In a prosthetic knee, a hydraulic damper pushes on a crank formed by two cheeks of the aluminium knee head. We need the pin between them. Measure from the middle plane.

- Rod eye: 12 mm wide, centred, with a PTFE-lined bush of 8 mm bore.
- Cheeks: from 6.1 to 16.3 mm on each side, reamed 8 mm.
- Beyond the cheeks there is 7.5 mm of free radius round the pin, and the frame's walls pass at 19 mm.
- Force: 4.85 kN in hard use and 6.46 kN when the relief valve opens, from zero each time.
- The eye turns about 125° on the pin at every deep bend. The pin must stay still in the cheeks and must never wander into the frame.
- No regreasing. 200 a year.

Bending governs. With each half of the load taken at 3 mm in the eye and at 11.2 mm in the cheek, the lever is 8.2 mm: 3.23 kN × 8.2 / 50 mm³ = 530 MPa at relief pressure, and about 400 MPa in hard use. That rules out soft steel, and the lined bush wants a hard, smooth pin. So it is stainless 420: turned, grooved, hardened and ground to 7.98 mm. The pin stays solid, since there is little section to spare.

The ends must hold within 2.7 mm on each side. A groove 0.8 wide with a 6 mm root lies right outside each cheek, for a standard retaining washer 12 mm across. Both grooves are outside the bent length. A land of 1.2 mm follows, which makes the pin 36.6 long and leaves 0.7 mm to each wall. Retaining compound in the cheeks stops it turning.

The model, in build123d:

```python
"""Crank pin."""

import math
from build123d import *

def sin(angle):
    return math.sin(math.radians(angle))


def tan(angle):
    return math.tan(math.radians(angle))


PIVOT_D = 8
CLIP_ROOT = 6
CLIP_GROOVE = 0.8
CLIP_LAND = 1.2
CRANK_SPAN = 32.6


def outline(points, plane=Plane.XY):
    """A flat face through corners (u, v), or (u, v, radius) where a corner is rounded."""
    corners, ends = [Vector(*p[:2]) for p in points], []
    for k, p in enumerate(points):
        here, before, after = corners[k], corners[k - 1], corners[(k + 1) % len(points)]
        if len(p) < 3:
            ends.append((here, None, here))
            continue
        a, b = (before - here).normalized(), (after - here).normalized()
        half = a.get_angle(b) / 2
        ends.append((here + a * p[2] / tan(half), here + (a + b).normalized() * p[2] * (1 / sin(half) - 1), here + b * p[2] / tan(half)))
    edges = []
    for (start, middle, end), following in zip(ends, ends[1:] + ends[:1]):
        if middle is not None:
            edges.append(Edge.make_three_point_arc(start, middle, end))
        if (following[0] - end).length > 1e-5:
            edges.append(Edge.make_line(end, following[0]))
    face = Face(Wire(edges))
    return plane * (face if face.normal_at().Z > 0 else -face)


def half_section(points):
    """The half section (radius, height) of a turned piece."""
    return outline(points, Plane.XZ)


def groove(r, root, z, width):
    """The four corners of a groove in a half section, from z upward."""
    return [(r, z), (root, z), (root, z + width), (r, z + width)]


d = PIVOT_D
span = CRANK_SPAN
root = CLIP_ROOT
width = CLIP_GROOVE
land = CLIP_LAND
bore = 0

r, end = d / 2 - 0.01, span / 2 + width + land
mouth = [(bore / 2 + 0.5, end), (bore / 2, end - 0.5)] if bore else [(0, end)]
upper = [*groove(r, root / 2, span / 2, width), (r, end - 0.5), (r - 0.5, end), *mouth]
with BuildPart() as pin:
    revolve(half_section([*[(x, -z) for x, z in reversed(upper)], *upper]), Axis.Z)

result = pin.part
```
